Six posts a year are needed to hold the two chassis plates of a small combat robot apart.

- The plates' inner faces are 50 mm apart. Other parts of the same height stand between them, so the posts must match.
- From below, an M5 screw reaches 11 mm past the lower plate's inner face. From above, an M5 screw reaches 8.5 or 9.5 mm past the upper one's.
- Four of the posts also anchor the weapon motor, whose belt pulls sideways with about 280 N in all. Its clamping screws are undone whenever the belt is set.
- The nearest neighbour, a chassis wall, stands 9 mm from a post's centre.
- Shocks from hits are frequent.

Length is the only size that matters here, so the part is 12 mm round bar of 6061-T6 used as it comes: sawn, then faced to 50 mm. Both ends are alike and are made by the same operation, so a post can't go in the wrong way round.

Each end has an M5 thread 13 mm deep, which takes the 11 mm screw with 2 mm to spare. The tap drill goes to 15.4 mm, and 19 mm of solid bar remains in the middle. The upper screws engage by at least 8.5 mm, or 1.7 diameters, which suits threads in aluminium that are undone often.

At 12 mm the bar leaves 3.5 mm of wall round the thread, and about 3 mm to the nearest wall. A 0.5 mm chamfer at each end keeps burrs off the plates.

The model, in CadQuery:

```python
"""Post."""

import cadquery as cq

PITCH = {3: 0.5, 4: 0.7, 5: 0.8, 12: 1, 25: 1.5}
LEAD_IN = 0.5
POST_D, POST_H, POST_THREAD = 12, 50, 13


def drilled(size, depth):
    """How deep the tap drill goes for a blind thread of that depth."""
    return depth + 3 * PITCH[size]


def tapped(workplane, size, depth):
    """A blind tapped hole, down from each of the current locations."""
    return workplane.cboreHole(size - PITCH[size], size, depth, drilled(size, depth))


post = cq.Workplane("XY").circle(POST_D / 2).extrude(POST_H)
post = post.edges("%CIRCLE").chamfer(LEAD_IN)
for end in (">Z", "<Z"):
    post = tapped(post.faces(end).workplane(), 5, POST_THREAD)

result = post
```
